- A service door in the underside of an animatronic's throat: a technician takes it off by hand to reach the drives above, and puts it back.
- Datum: the jaw's hinge axis and the head's middle plane.
- On the middle line the opening starts right under the axis, 305 mm down, and ends 213 mm behind it, 313 mm down. Its front edge bends back toward the sides, and meets the side seams 45 mm behind the axis.
- Side seams lie 178 mm from the middle in front and 184 mm at the rear. In front they are 223 mm below the axis.
- The skins beside it are 10 mm thick in front and 34 mm at the rear.
- The jaw's skin swings inside the front edge and comes down to 288 mm below the axis in the middle. 105 mm out to each side it reaches 267 mm from the axis.
- Rain, sun and curious hands; no other load.
- 40 needed a year.

A door that is handled often should bend without cracking and weigh little, so it is foam, moulded and rubber-coated like a skin. It curves up at both sides to meet the seams, and these run lengthwise, so a straight closure can follow each one.

The opening is used in full: 213 mm long in the middle, 173 mm along the seams, and 356 to 368 mm wide, enough for both hands. The wall grows from 6 mm in front to 34 mm at the rear. Outside it is flush with its neighbours; inside, its front edge is 4 mm thinner than theirs, and runs out to their wall within 100 mm. The thin front edge matters: its inner face is 298 mm below the hinge axis, which leaves 10 mm to the swinging jaw in the middle. A 34 mm wall there would be struck. About 100 mm out to each side the jaw comes closest, and has about 5 mm. An edge of 10 mm, like the neighbours', would leave it only 1 mm there, less than moulded foam varies by, so the jaw would rub on it.

Scales are raised downward, the way the flap leaves its mould.

The part in FreeCAD (millimetres):

```python
"""Throat flap. The throat's underside: its service flap (0), or the panel behind that (1).

The jaw's hinge axis lies at x = -1740, z = 1200, and the head's middle plane at y = 0. The beak points to -x, and z is up.
"""

import math
import FreeCAD as App
import Part
from FreeCAD import Vector

Z = Vector(0, 0, 1)
THROAT = [
    (-1610, 1600, -1740, 895, 277, 6, 72),  # the wall of 6 is this flap's own, to clear the swinging jaw; the skins beside it have 10 here
    (-1570, 1570, -1640, 884, 284, 26, 50),
    (-1490, 1508, -1490, 888, 288, 35, 0),
    (-1430, 1512, -1430, 886, 306, 32, 0),
    (-1370, 1518, -1370, 882, 312, 30, 0),
    (-1310, 1512, -1310, 888, 306, 28, 0),
    (-1250, 1494, -1250, 906, 288, 25, 0),
]
THROAT_SEAM, THROAT_FLAP_ROW = 140, 1.7  # the side seam, in degrees round from the spine, and the row of THROAT at which the flap ends
THROAT_FOLDS = [
    (24, 12, (-1590, 1260), (-1530, 1190)),
    (16, -13, (-1620, 1110), (-1525, 1118)),
    (24, 11, (-1650, 1050), (-1530, 1060)),
    (18, -11, (-1680, 985), (-1535, 975)),
]
SCALE_RISE = 0.14  # of the net's step


def pairwise(items):
    return list(zip(items, items[1:]))


def blend(rows, t):
    """The row at place t of a smooth run through the rows; whole t gives the rows themselves."""
    k = max(0, min(int(t), len(rows) - 2))
    s, out = t - k, []
    for i in range(len(rows[0])):
        b, c = rows[k][i], rows[k + 1][i]
        before, here, after = (b - rows[k - 1][i] if k else c - b), c - b, (rows[k + 2][i] - c if k + 2 < len(rows) else c - b)
        p, q = (2 * u * v / (u + v) if u * v > 0 else 0 for u, v in ((before, here), (here, after)))
        out.append((1 + 2 * s) * (1 - s) ** 2 * b + s * (1 - s) ** 2 * p + s * s * (3 - 2 * s) * c + s * s * (s - 1) * q)
    return out


def flow(points, t):
    """The point at place t of a fair curve through the points."""
    k = max(0, min(int(t), len(points) - 2))
    s, b, c = t - k, points[k], points[k + 1]
    a = points[k - 1] if k else [2 * u - v for u, v in zip(b, c)]
    d = points[k + 2] if k + 2 < len(points) else [2 * v - u for u, v in zip(b, c)]
    return [q + s * (r - p + s * (2 * p - 5 * q + 4 * r - w + s * (3 * (q - r) + w - p))) / 2 for p, q, r, w in zip(a, b, c, d)]


def spread(first, last, count):
    return [first + (last - first) * k / (count - 1) for k in range(count)]


def paced(point, first, last, count):
    """Places between first and last at which the curve point(t) is cut into nearly even steps."""
    fine = spread(first, last, 200)
    run = [0]
    for a, b in pairwise(fine):
        run.append(run[-1] + math.dist(point(a), point(b)))
    run = [r + 0.25 * run[-1] * k / 199 for k, r in enumerate(run)]
    places = []
    for s in spread(0, run[-1], count):
        k = min(sum(r <= s for r in run), 199) - 1
        places.append(fine[k] + (fine[k + 1] - fine[k]) * (s - run[k]) / (run[k + 1] - run[k]))
    return places


def outward(surface, u, v):
    """The unit normal of surface(u, v)."""
    along = Vector(*surface(u + 0.002, v)) - Vector(*surface(u - 0.002, v))
    across = Vector(*surface(u, v + 0.002)) - Vector(*surface(u, v - 0.002))
    return across.cross(along).normalize()


def relief(folds):
    """The height of the folds over the smooth skin, as a function of x and z."""
    lines = []
    for width, height, *points in folds:
        line = [flow(points, t) for t in spread(0, len(points) - 1, 3 * len(points) - 2)]
        lines.append((width, height, line, [(min(c) - 2.6 * width, max(c) + 2.6 * width) for c in zip(*line)]))

    def height_at(x, z):
        total = 0
        for width, height, line, ((x0, x1), (z0, z1)) in lines:
            if x0 < x < x1 and z0 < z < z1:
                near = []
                for k, ((ax, az), (bx, bz)) in enumerate(pairwise(line)):
                    s = max(0, min(1, ((x - ax) * (bx - ax) + (z - az) * (bz - az)) / ((bx - ax) ** 2 + (bz - az) ** 2)))
                    near.append((math.hypot(x - ax - s * (bx - ax), z - az - s * (bz - az)), (k + s) / (len(line) - 1)))
                away, share = min(near)
                total += height * math.exp(-((away / width) ** 2)) * (0.3 + 0.7 * max(0, math.sin(math.pi * share)) ** 0.7)
        return total

    return height_at


def staggered(vs, row):
    """The places across one row of a net; they lie half a step from those of the next row."""
    return [vs[0], *(v + (vs[1] - vs[0]) * (row % 2 - 0.5) / 2 for v in vs[1:-1]), vs[-1]]


def carved(surface, us, vs, folds, calm=2.5):
    """A net of points on the surface, raised and cut by the folds, which die out at its edges."""
    height_at, net = relief(folds), []
    for i, u in enumerate(us):
        net.append([])
        for j, v in enumerate(staggered(vs, i)):
            point = Vector(*surface(u, v))
            fade = min(1, min(i, len(us) - 1 - i, j, len(vs) - 1 - j) / calm)
            height = height_at(point.x, point.z) * fade * fade * (3 - 2 * fade)
            net[-1].append(point + outward(surface, u, v) * height if abs(height) > 0.01 else point)
    return net


def scaly(net, pull):
    """Lifts every third point of a net the way it leaves its mould, which gives six-sided scales."""
    lifted = [list(row) for row in net]
    for i in range(1, len(net) - 1):
        for j in range(3 - 2 * (i % 2), len(net[0]) - 1, 3):
            step = min((net[i + 1][j] - net[i - 1][j]).Length, (net[i][j + 1] - net[i][j - 1]).Length) / 2
            lifted[i][j] = net[i][j] + pull * (SCALE_RISE * step)
    return lifted


def rims(net):
    """The four borders of a net, as lists of points: first row, last row, first column, last column."""
    return [net[0], net[-1], [row[0] for row in net], [row[-1] for row in net]]


def closed(faces):
    solid = Part.Solid(Part.Shell(faces))
    if solid.Volume < 0:
        solid.reverse()
    return solid


def facet(a, b, c):
    return Part.Face(Part.makePolygon([a, b, c, a]))


def triangles(low, high, k, turn):
    """The two facets between points k - 1 and k of two rows; turn picks the diagonal."""
    a, b, c, d = low[k - 1], low[k], high[k], high[k - 1]
    return [facet(a, b, c), facet(a, c, d)] if turn % 2 else [facet(a, b, d), facet(b, c, d)]


def band(line, room):
    """Facets between two lines of points, each closed by the shorter of the two rungs that could come next."""
    i, k, faces = 0, 0, []
    while i < len(line) - 1 or k < len(room) - 1:
        if k == len(room) - 1 or i < len(line) - 1 and (line[i + 1] - room[k]).Length < (line[i] - room[k + 1]).Length:
            faces.append(facet(line[i], line[i + 1], room[k]))
            i += 1
        else:
            faces.append(facet(line[i], room[k], room[k + 1]))
            k += 1
    return faces


def skin(outer, inner):
    """The solid between the outer net and a room, whose net takes every few of its rows and columns."""
    faces = [face for i, (low, high) in enumerate(pairwise(outer)) for k in range(1, len(low)) for face in triangles(low, high, k, i)]
    faces += [face for low, high in pairwise(inner) for k in range(1, len(low)) for face in triangles(low, high, k, k)]
    return closed(faces + [face for line, room in zip(rims(outer), rims(inner)) for face in band(line, room)])


def picks(count, fewer):
    return [round(k) for k in spread(0, count - 1, fewer)]


def thinned(places, fewer, inset=(0, 0)):
    """Every few of the places, with the first and the last moved in."""
    few = [places[k] for k in picks(len(places), fewer)]
    return [few[0] + inset[0], *few[1:-1], few[-1] - inset[1]]


def trunk(rows, inside=False):
    """The left side of a trunk as a surface: u runs through the rows, v from the spine (0) to the belly (pi)."""

    def point(u, v):
        x1, z1, x0, z0, half, wall, bow = blend(rows, u)
        share = math.cos(v) * (0.5 - inside * wall / math.hypot(x1 - x0, z1 - z0))
        return (x0 + x1) / 2 + (x1 - x0) * share + bow * (1 - 4 * share * share), -(half - inside * wall) * math.sin(v), (z0 + z1) / 2 + (z1 - z0) * share

    return point


def trunk_skin(rows, folds, step, first, last, arc):
    """A stretch of a trunk's skin; the ends of its room lie a little in, for draft."""
    out, room = trunk(rows), trunk(rows, True)
    v0, v1 = math.radians(arc[0]), math.radians(arc[1])
    length = math.dist(out(first, math.pi / 2), out(last, math.pi / 2))
    us = paced(lambda u: out(u, (v0 + v1) / 2), first, last, max(12, round(length / step[0])))
    girth = max(r[4] + (r[1] - r[3]) / 2 for r in rows) / 2 * (v1 - v0)
    rim = [2 / math.dist(out(u, math.pi / 2), out(u + d, math.pi / 2)) for u, d in ((first, 1), (last, -1))]
    vs = spread(v0, v1, max(9, round(girth / step[1])))
    outer = scaly(carved(out, us, vs, folds), -Z)
    room_us = thinned(us, max(7, round(length / 110)), rim)
    room_vs = thinned(vs, min(13, len(vs) // 2 + 1))
    return skin(outer, [[Vector(*room(u, v)) for v in room_vs] for u in room_us])


panel = 0

first, last = (0, THROAT_FLAP_ROW, len(THROAT) - 1)[panel : panel + 2]
result = trunk_skin(THROAT, THROAT_FOLDS, (17, 22), first, last, (THROAT_SEAM, 360 - THROAT_SEAM))
Part.show(result)
```
